A hose coupling screws into a swivelling socket and must not work loose while the hose drags over the ground. A threaded collar on the coupling locks it, but it can't reach the socket. Your part passes the collar's force on.

With the socket's end face at 0:
- the socket's face is a ring from 87 to 99 mm in diameter;
- the collar's face stands at 16 when tight, and is 106 mm across;
- the coupling runs through the middle, with an 85 × 2 outside thread along the whole stretch.

The load is the collar's clamping force, put on with a pin spanner. Expect fire water, grit, and scraping on concrete. Nothing limits the outside. 400 a year.

This is a spacer in compression, so it is a plain ring turned from hollow bar, which wastes little metal. 6061-T6 suits the wet and is light on the end of a hose joint; powder coating covers its outside only. Both end faces and the bore are masked and stay bare: even 20 kN shortens the ring by less than 3 µm, so a soft coat some 70 µm thick under the collar need only settle by a few µm to let much of the clamping force go.

Its length of 16 mm fills the gap between socket and collar. Both faces are turned square, so the clamping force goes evenly round the thread.

The bore is 85.3: it slides over the thread's crests with 0.15 mm a side and stays centred without a thread of its own. Small chamfers of 0.5 lead it on.

The outside is 111 mm, so both neighbours bear on their full faces. On the socket that is about 1,700 mm², and even 20 kN of clamping would press with only 12 MPa. Chamfers of 2 mm keep the rims from burring when they scrape along the ground.

CAD program (OpenSCAD, mm):

```openscad
// Coupling ring. z runs outward along the coupling; the socket's end face lies at z = 100, the collar's at 116.

$fn = 180;

LEAD_IN = 0.5;
BORE = 85.3;
DIAMETER = 111;
CHAMFER = 2;
SOCKET_END = 100;
COLLAR_END = 116;

// The ring's section by radius, with a lead-in at each end of the bore.
COUPLING_RING = [
    [BORE / 2 + LEAD_IN, SOCKET_END],
    [DIAMETER / 2 - CHAMFER, SOCKET_END],
    [DIAMETER / 2, SOCKET_END + CHAMFER],
    [DIAMETER / 2, COLLAR_END - CHAMFER],
    [DIAMETER / 2 - CHAMFER, COLLAR_END],
    [BORE / 2 + LEAD_IN, COLLAR_END],
    [BORE / 2, COLLAR_END - LEAD_IN],
    [BORE / 2, SOCKET_END + LEAD_IN]
];

rotate_extrude()
    polygon(COUPLING_RING);
```
